A knit glove on the user's good hand tells our trainer when a finger bends. You design the piece that carries the finger's motion to a small switch in a case on the same finger.

Datum is the case's front face at the cloth, x to the fingertip, z up from the cloth. Your piece is fixed to the finger between x = 14 and 24 and enters the case through a notch 2.8 mm wide, centred at y = 4.2, open upward from z = 2.9. The switch body fills x = −5.2 to −1.2 and y = −4.5 to 1.5. Its plunger, 1.6 mm across, points away from the finger at y = −1.5, z = 4, and ends at x = −7.2. It must be pushed 2 mm toward the fingertip. A stop in the case stands at x = −9.6. Allow for a careless tug of 10 N. The finger is about 20 mm wide. 50,000 a year.

The finger pulls, but the plunger must be pushed from behind. So the piece is a hook: a tab that an elastic tape ties to the finger, a rod past the switch, and a paddle that reaches round behind the plunger. Acetal slides in the notch without grease, and moulding makes all three as one.

The rod is 2.4 x 2 mm, with 0.2 mm of play on each side of the notch and 1.5 mm to the switch. The paddle is 2.4 mm thick and fills the space between plunger and stop, so the pull starts without slack. After 2 mm it meets the switch body.

A 10 N tug acts 5.7 mm beside the rod's middle: 57 N mm on a section of 1.92 mm³ is 30 MPa, plus 2 MPa of tension, about half of the 65 MPa at which acetal yields. But a sharp inner corner, where the rod meets paddle or tab, would multiply the stress there by two to three, to yield or beyond. So both corners have a radius of 1 mm: that brings it to about 50 MPa, and leaves 0.5 mm to the switch.

Nor could a rod follow the finger all the way. The joint lies between the case and the place where the piece is fixed, and a fist bends it by some 90 degrees, long after the switch has closed. Bent so far over a free 15 mm, a rod 2 mm thick would strain by 10%, where acetal bears about 4% time after time. Besides, the back of the joint lies about 9 mm from its axis, so a fist lengthens it by 14 mm, and the hook gives only 2. So the rod ends at x = 5, in a tab. A soft elastic tape, 6 mm wide, is sewn under the tab at x = 3 and to the glove at x = 19. Over its free 16 mm it stretches by the other 12, or 75%. It should pull 3 to 5 N then: enough for so small a switch, and well under the tug.

The tab is 4 mm long and 2 mm thick, and stands 1 mm clear of the case. It reaches across the case's front, so that the tape pulls in line with the plunger. Pulled at the rod instead, the hook would turn in its short notch by up to 13 degrees, and leave the plunger about 0.5 mm short of its 2 mm. Two 1.2 mm holes take the thread that sews the tape on.

The part in FreeCAD (millimetres):

```python
"""Sensor pull. The tab for the tape to the finger, its rod, and the paddle that reaches behind the switch."""

import FreeCAD as App
import Part
from FreeCAD import Vector

CASE_WALL = 1.2
ROD_W, ROD_H, ROD_Y, ROD_Z = 2.4, 2, 4.2, 3.1
PULL_TAB_X, PULL_TAB_L, ELASTIC_W = 1, 4, 6  # the tape pulls in line with the plunger, so that the hook doesn't turn
PULL_R = 1  # in the hook's two inner corners, and round the tab
PULL_TRAVEL = 2
SWITCH_L = 4
SWITCH_Y = -1.5
PADDLE_T = 2.4
PADDLE_X = -CASE_WALL - SWITCH_L - PULL_TRAVEL
STITCH_D = 1.2
TAB_STITCHES = [(PULL_TAB_X + PULL_TAB_L / 2, SWITCH_Y + y) for y in (-1.5, 1.5)]

back, front, side = PADDLE_X - PADDLE_T, PULL_TAB_X + PULL_TAB_L, SWITCH_Y - ELASTIC_W / 2
points = [(front, ROD_Y + ROD_W / 2), (back, ROD_Y + ROD_W / 2), (back, SWITCH_Y - 2), (PADDLE_X, SWITCH_Y - 2), (PADDLE_X, ROD_Y - ROD_W / 2),
          (PULL_TAB_X, ROD_Y - ROD_W / 2), (PULL_TAB_X, side), (front, side)]
outline = Part.makePolygon([Vector(x, y, ROD_Z) for x, y in points + points[:1]])
pull = Part.Face(outline).extrude(Vector(0, 0, ROD_H))

corners = [e for e in pull.Edges if e.BoundBox.ZLength > ROD_H / 2
           and (e.CenterOfMass.x > 0 or 0 < e.CenterOfMass.y < ROD_Y)]
pull = pull.makeFillet(PULL_R, corners)

for x, y in TAB_STITCHES:
    pull = pull.cut(Part.makeCylinder(STITCH_D / 2, ROD_H, Vector(x, y, ROD_Z)))

result = pull
Part.show(result)
```
